A hexagonal shaft throws the three moving contacts of a switch. At each pole, two insulating forks on the shaft straddle a contact. This part holds the pair together and in its place along the shaft.

- The shaft is 25 mm across flats. The forks have their own hexagon holes and take their torque from it directly, up to 80 N m if one pole sticks.
- The forks' inner faces must stand 77 mm apart, square to the shaft and centred on the pole.
- Each fork is 10 mm thick and has two holes for M5 x 20 screws, 38 mm apart, in line with two opposite flats.
- The position along the shaft is set to a gauge at assembly and must then hold.
- A rib on the tank's floor passes 32 mm below the shaft's axis.
- The shaft swings 36° in an estimated 55 ms. It runs in sealed SF6 and cannot be serviced.
- Make 1,500 a year.

The forks take the torque themselves, so this hub is mainly a spacer that must be square and stay put. It is a plain cylinder, 77 mm long, whose turned ends set the distance between the forks.

Its hexagon hole is broached to 25.1 mm, so it slides along the shaft to the gauge and still lines up its screw holes with those of the forks. An M8 set screw in the middle then presses on a flat of the shaft and fixes it. Put in dry, this screw and the four M5 screws could work loose as the shaft is stopped after each swing, and nobody can tighten them later. So all five go in with threadlocker, on degreased threads. Between aluminium and stainless steel screws it hardens only slowly, so the threads get an activator first, and the threadlocker has a day to cure before the shaft is first swung.

The diameter is 50 mm. It leaves 4 mm of metal between the M5 holes and the hexagon and 3.5 mm outside them, and clears the rib by 7 mm. The holes are 13 mm deep, for screws that enter by 10. At the set screw the wall is 12.4 mm thick, so a screw 12 mm long does not stand out.

Aluminium is strong enough, broaches easily over this length and weighs about 0.3 kg, where steel would weigh over 0.8.

The model, in CadQuery:

```python
"""Fork hub."""

import math

import cadquery as cq

FORK_GAP = 77
FORK_SCREWS = 38
FORK_HUB_D = 50
HEX_AF = 25
HEX_PLAY = 0.1


def hexagon_hole(play, length):
    """For the main shaft."""
    return (
        cq.Workplane("XY")
        .transformed(rotate=(0, 0, 30))
        .polygon(6, (HEX_AF + play) / math.cos(math.radians(30)))
        .extrude(length / 2, both=True)
    )


r = FORK_HUB_D / 2

result = (
    cq.Workplane("XY")
    .cylinder(FORK_GAP, r)
    .edges("%CIRCLE")
    .chamfer(1)
    .cut(hexagon_hole(HEX_PLAY, FORK_GAP))
)
for end in (">Z", "<Z"):
    result = (
        result.faces(end)
        .workplane(origin=(0, 0, 0))
        .rarray(FORK_SCREWS, 1, 2, 1)
        .hole(5, 13)  # M5, with threadlocker
    )
result = result.cut(cq.Workplane("YZ").circle(4).extrude(-r))  # M8, with threadlocker
```
